Cooks want their tongs and brush at hand, so the outer edge of the grill's side table gets a rail with four hanging places. 20,000 a year.

Datum is the middle of the table's edge, at its top. Two M6 screws go into the edge 166 mm either side of the middle and 8.5 mm down, with a 1.6 mm washer between edge and rail. The rail must be held by these two screws alone.

Two separate J-hooks of 4 mm wire will be welded to the rail's table side, 57 mm either side of the middle. The other two hanging places belong to this part and should continue the same spacing. Tools weigh up to half a kilo and have loops of 10 mm or more. People brush past, so no sharp ends. Outdoors.

One piece of wire can be rail, fixing and hooks together, with no brackets to weld. I use 4 mm S235, bent on a wire machine and chromed after the two loose hooks are welded on.

From each end the wire forms a hook, winds about one and a quarter turns into an eye, and runs straight to the other eye. The eyes are 7 mm inside, for the M6 screws, and sit 166 mm from the middle. The hooks leave the eyes' outer sides at 171.5 mm, so all four stems start 114 mm apart.

Each stem drops 46 mm, then curls away from the table on an 8 mm radius through 150°, so a loop cannot slip off. A 5 N tool at 8 mm gives 40 N mm, only 6 MPa. The tips end in 6 mm knobs for safe hands, which a 10 mm loop still passes. Both rims of each knob are rounded to 1 mm, because square rims, with no radius at all, can scratch people who brush past. The end hooks splay outwards by 6°, which hangs their tools about 6 mm further out.

CAD program (CadQuery, mm):

```python
"""Hook rail. One wire: a hook, an eye round each screw, and the rail between.

The origin is midway between the eyes, 8.5 mm below the table's top and 3.6 mm out from its edge. Z is up, and the table lies towards +Y.
"""

import math

import cadquery as cq

HOOK_WIRE = 4
EYE_R = 5.5
EYE_PITCH = 4.2
EYE_X = 166
HOOK_DROP, HOOK_R, HOOK_ANGLE, HOOK_TIP = 46, 8, 150, 12
HOOK_HEAD, HOOK_SPLAY = (6, 3), 6
HOOK_ROUND = 1  # on both rims of the knob
EYE_TURNS = 1.25 - HOOK_SPLAY / 360
EYE_RISE = EYE_TURNS * EYE_PITCH


def hook(top):
    """A J of wire that hangs from the height top, turns away from the shelf and ends in a knob."""

    def bend(angle):
        a = math.radians(angle)
        return (-HOOK_R + HOOK_R * math.cos(a), -HOOK_DROP - HOOK_R * math.sin(a))

    path = (
        cq.Workplane("YZ")
        .moveTo(0, top)
        .lineTo(0, -HOOK_DROP)
        .threePointArc(bend(HOOK_ANGLE / 2), bend(HOOK_ANGLE))
        .polarLine(HOOK_TIP, 270 - HOOK_ANGLE)
        .wire()
    )
    wire = cq.Workplane("XY", origin=(0, 0, top)).circle(HOOK_WIRE / 2).sweep(path)

    tip_angle = math.radians(270 - HOOK_ANGLE)
    dy, dz = math.cos(tip_angle), math.sin(tip_angle)
    y, z = bend(HOOK_ANGLE)
    tip = cq.Plane(
        origin=(0, y + HOOK_TIP * dy, z + HOOK_TIP * dz),
        xDir=(1, 0, 0),
        normal=(0, dy, dz),
    )
    knob = (
        cq.Workplane(tip)
        .circle(HOOK_HEAD[0] / 2)
        .extrude(-HOOK_HEAD[1])
        .edges("%CIRCLE")
        .fillet(HOOK_ROUND)
    )
    return wire.union(knob)


eye = cq.Wire.makeHelix(EYE_PITCH, EYE_RISE, EYE_R)
eye_start = cq.Plane(
    origin=(EYE_R, 0, 0),
    xDir=(0, -EYE_PITCH, 2 * math.pi * EYE_R),
    normal=(0, 2 * math.pi * EYE_R, EYE_PITCH),
)
rail = cq.Workplane(eye_start).circle(HOOK_WIRE / 2).sweep(eye, isFrenet=True)

splay = cq.Location((EYE_X, 0, 0), (0, 1, 0), -HOOK_SPLAY)
upright = cq.Location((0, 0, 0), (1, 0, 0), 90)
wire = (
    cq.Workplane(obj=rail.val().moved(splay * upright))
    .union(cq.Workplane(obj=hook(0).val().moved(splay * cq.Location((EYE_R, 0, 0)))))
    .mirror("YZ", union=True)
)
bar = cq.Workplane(
    cq.Plane(origin=(0, -EYE_RISE, EYE_R), xDir=(0, 0, -1), normal=(1, 0, 0))
).cylinder(2 * EYE_X, HOOK_WIRE / 2)

result = wire.union(bar)
```
